Please design the anchor for a swing bolt that holds down a mill's lid. The bolt is a DIN 444 M6 eye bolt; its eye is 7 wide, Ø14, with a 6 mm bore. It turns on a Ø6 pin, which lies level and along the tangent of the chamber, 114 from the chamber's axis. The bolt stands upright when clamped and must swing outward and down through 190°. The chamber's outside is a cylinder of Ø186. It is a 2.3 mm band of 304 stainless with cooling water behind it, so it must not be pierced. A hard-tightened nut pulls upward with 1 kN. Powder and damp cloths reach the part. Each mill has two, which makes 3,000 a year.

The wall has water behind it, so the lug is welded on and must spread 1 kN over thin sheet. A pad of 42 × 24, 3 thick, does that. Its back is hollowed to the chamber's radius of 93, so the weld has no gap to bridge.

Two ears hold the pin. They stand 7.4 apart, which gives the eye 0.4 of play, and are open above, outside and below, so the bolt can swing right down. Each ear is 4 thick and 18 high. It carries 500 N at 18 mm from the pad: 500 × 18 / (4 × 18² / 6) = 42 MPa, low for 304.

Curved pad, ears and 1.5 fillets in one piece suit investment casting, with the parting on the hollow back. Milling would cut most of a block away. The pin's hole is drilled and reamed through both ears in one pass, so they are in line.

The model, in CadQuery:

```python
"""Clamp lug. About its pin, on a pad that follows the chamber's wall."""

import math

import cadquery as cq

BOWL_D = 186
CLAMP_AT = 114
LUG_W, LUG_H, LUG_T, LUG_R, LUG_BLEND = 42, 24, 3, 5, 1.5
BOLT_EYE_W = 7
EAR_GAP, EAR_T, EAR_R = BOLT_EYE_W + 0.4, 4, 9
CLAMP_PIN_D = 6


def arc_wall(inner, outer, arc, height):
    """Part of a ring, evenly about +x."""
    c, s = math.cos(math.radians(arc / 2)), math.sin(math.radians(arc / 2))
    return (
        cq.Workplane("XY")
        .moveTo(inner * c, -inner * s)
        .lineTo(outer * c, -outer * s)
        .threePointArc((outer, 0), (outer * c, outer * s))
        .lineTo(inner * c, inner * s)
        .threePointArc((inner, 0), (inner * c, -inner * s))
        .close()
        .extrude(height, both=True)
    )


drilled = True

outline = cq.Workplane("YZ").rect(LUG_W, LUG_H).extrude(-CLAMP_AT).edges("|X").fillet(LUG_R)
pad = (
    arc_wall(BOWL_D / 2, BOWL_D / 2 + LUG_T, 90, LUG_H)
    .translate((-CLAMP_AT, 0, 0))
    .intersect(outline)
)

ear_root = -(CLAMP_AT - BOWL_D / 2 - LUG_T / 2)
ear = (
    cq.Workplane("XZ", origin=(0, -EAR_GAP / 2, 0))
    .moveTo(ear_root, -EAR_R)
    .lineTo(0, -EAR_R)
    .threePointArc((EAR_R, 0), (0, EAR_R))
    .lineTo(ear_root, EAR_R)
    .close()
    .extrude(EAR_T)
)
lug = pad.union(ear).union(ear.translate((0, EAR_GAP + EAR_T, 0)))

# The edges round the roots of the ears, on the outside of the pad
pad_front = -CLAMP_AT + BOWL_D / 2 + LUG_T
lug = (
    lug.edges(
        cq.selectors.BoxSelector(
            (pad_front - 1, -EAR_GAP / 2 - EAR_T - 0.5, -EAR_R - 0.5),
            (pad_front + 0.5, EAR_GAP / 2 + EAR_T + 0.5, EAR_R + 0.5),
        )
    )
    .fillet(LUG_BLEND)
    .mirror("XZ")
)

if drilled:
    lug = lug.cut(cq.Workplane("XZ").circle(CLAMP_PIN_D / 2).extrude(LUG_W, both=True))

result = lug
```
